- Where it works: the pivot between a cylinder's rod clevis and the rocker that turns a pallet gripper's head.
- Rocker eye: 10 mm thick, bored 20 H7. One bush enters from each side.
- Clevis: 16 mm between its cheeks, 32 mm wide.
- Pin: 16 mm diameter, steel.
- Load: up to 1.9 kN, either way.
- Motion: the rocker swings 90° at each turn, 300 times a day.
- The bushes must also keep the rocker central in the clevis.
- Wood dust, little care; replaceable without a new rocker.
- 80 a year.

One shape does both jobs: a spigot carries the pin and a collar fills the side gap. Phosphor bronze runs on a steel pin with little grease and wears before the rocker does. Each bush is turned and reamed from bar.

The spigot is 20.05 mm in diameter, a press fit in the 20 H7 eye, and 4.5 long, so that two leave 1 mm between them in the 10 mm plate. The collar is 26 mm across, inside the clevis's 32, and 2.75 thick. Two collars and the plate make 15.5 mm, which leaves 0.5 of side play in the clevis.

The bore is 16.1 mm. Both bushes together carry the pin over 14.5 mm, so the pressure is 1,870 / (14.5 x 16) = 8 MPa, low for bronze. Small chamfers start the press fit.

The part in build123d (millimetres):

```python
"""Eye bush."""

from build123d import *

LEAD_IN, SMALL_LEAD = 0.5, 0.3
PLATE = 10  # thickness of the rocker
EYE_SEAT = 20
CLEVIS_GAP = 16
CLEVIS_PIN = 16
EYE_BUSH = (26, (CLEVIS_GAP - PLATE) / 2 - 0.25, EYE_SEAT + 0.05, 4.5, CLEVIS_PIN + 0.1)


def half_section(profile):
    """A turned piece's outline (radius, z), ready to revolve about z."""
    with BuildSketch(Plane.XZ) as shape:
        with BuildLine():
            Polyline(*profile, close=True)
        make_face()
    return shape.sketch


def turned(steps, lead=LEAD_IN):
    """The outline of a shaft from its steps (diameter, from, to), with a lead-in at both ends."""
    line = [corner for d, z0, z1 in steps for corner in ((d / 2, z0), (d / 2, z1))]
    (r0, z0), (r1, z1) = line[0], line[-1]
    return [(0, z0), (r0 - lead, z0), (r0, z0 + lead), *line[1:-1], (r1, z1 - lead), (r1 - lead, z1), (0, z1)]


size = EYE_BUSH

collar, length, spigot, reach, bore = size
with BuildPart() as bush:
    revolve(half_section(turned([(collar, -length, 0), (spigot, 0, reach)], SMALL_LEAD)), axis=Axis.Z)
    Hole(bore / 2)

result = bush.part
```
